A valve reports "shut" and "open" by two microswitches, worked from the end of its drive shaft. The shaft makes half a turn. Design the cam, 300 a year.

Positions are from the shaft's axis, seen from the front; levels run forward from the shaft's shoulder.

- Shaft end: a 10.94 mm square, its corners rounded to 14 mm across, 6 mm long, with a tapped M5 hole 10 mm deep. The shoulder is 14.99 mm across.
- Switch rollers: radius 2.4 mm, at levels 0.6 to 3.8 mm. Pressed, they stand 7.0 mm left and right and 12.0 mm down; released, 7.7 mm and 9.1 mm.
- Shut presses the left switch only, open the right one only. Each is released until 30° before its end. Between the ends the cam's high side passes over the top.
- Cover: an 18 mm hole, outer face at 16 mm. The cam's end must show there, without standing out.
- Room behind the cover: 15 mm radius.
- The rollers press with a few newtons.

The switches mirror each other and the shaft makes half a turn, so one lobe can work both.

- **Lobe:** 11.5 mm radius against 9.5 mm elsewhere. The rollers touch it at a slant, so this 2 mm step moves them 12.0 − 9.1 = 2.9 mm.
- **Lobe angle:** a pressed roller stands 59.8° from the lobe's middle. The lobe reaches 62° a side, about 61° once its corners are rounded, so the roller rests on full radius at each end. The flank starts to lift it about 27° earlier.
- **Flank's foot:** rounded to 2.4 mm, the roller's own radius, so the roller meets no corner.
- **Fixing:** the 11 mm square socket is 6.5 mm deep over a 6 mm shaft end, so the cam seats on the shoulder. An M5 screw holds it, its head sunk 0.5 mm below the hub's end.
- **Hub:** 17 mm across, it ends flush with the cover and clears the hole by 0.5 mm.

Loads are tiny, so it is milled from 6061 aluminium.

The part in build123d (millimetres):

```python
"""Switch cam."""

from build123d import *

HOUSING_T = 70
COVER_T = 4
HUB_D = 17
SQUARE = 11
CAM_AT, CAM_T, CAM_GRIP = 58, 6, 10.5
CAM_R, LOBE_R, LOBE_ANGLE, FLANK_ANGLE = 9.5, 11.5, 62, 10
CAM_L, CAM_SOCKET = HOUSING_T + COVER_T - CAM_AT, (1.3, CAM_T + 0.5)  # socket: corner radius, depth
SWITCH_ROLLER = 2.4
CUT = Mode.SUBTRACT


def disc(d, z0, z1, mode=Mode.ADD):
    """Feature: a round boss or bore between two levels, at the current places."""
    with Locations((0, 0, (z0 + z1) / 2)):
        Cylinder(d / 2, abs(z1 - z0), mode=mode)


def cam_outline():
    foot = LOBE_ANGLE + FLANK_ANGLE
    with BuildSketch() as s:
        with BuildLine():
            lobe = CenterArc((0, 0), LOBE_R, 180 - LOBE_ANGLE, 2 * LOBE_ANGLE)
            heel = CenterArc((0, 0), CAM_R, foot - 180, 360 - 2 * foot)
            Line(lobe @ 1, heel @ 0)
            Line(heel @ 1, lobe @ 0)
        make_face()
        fillet(s.vertices().group_by(Axis.X)[0], 0.5)
        fillet(s.vertices().group_by(Axis.X)[-1], SWITCH_ROLLER)
    return s.sketch


with BuildPart() as p:
    extrude(cam_outline(), CAM_T)
    disc(HUB_D, 0, CAM_L)
    with BuildSketch():
        RectangleRounded(SQUARE, SQUARE, CAM_SOCKET[0])
    extrude(amount=CAM_SOCKET[1], mode=CUT)
    with Locations((0, 0, CAM_L)):
        CounterBoreHole(5.5 / 2, 10 / 2, CAM_L - CAM_GRIP)

result = p.part
```
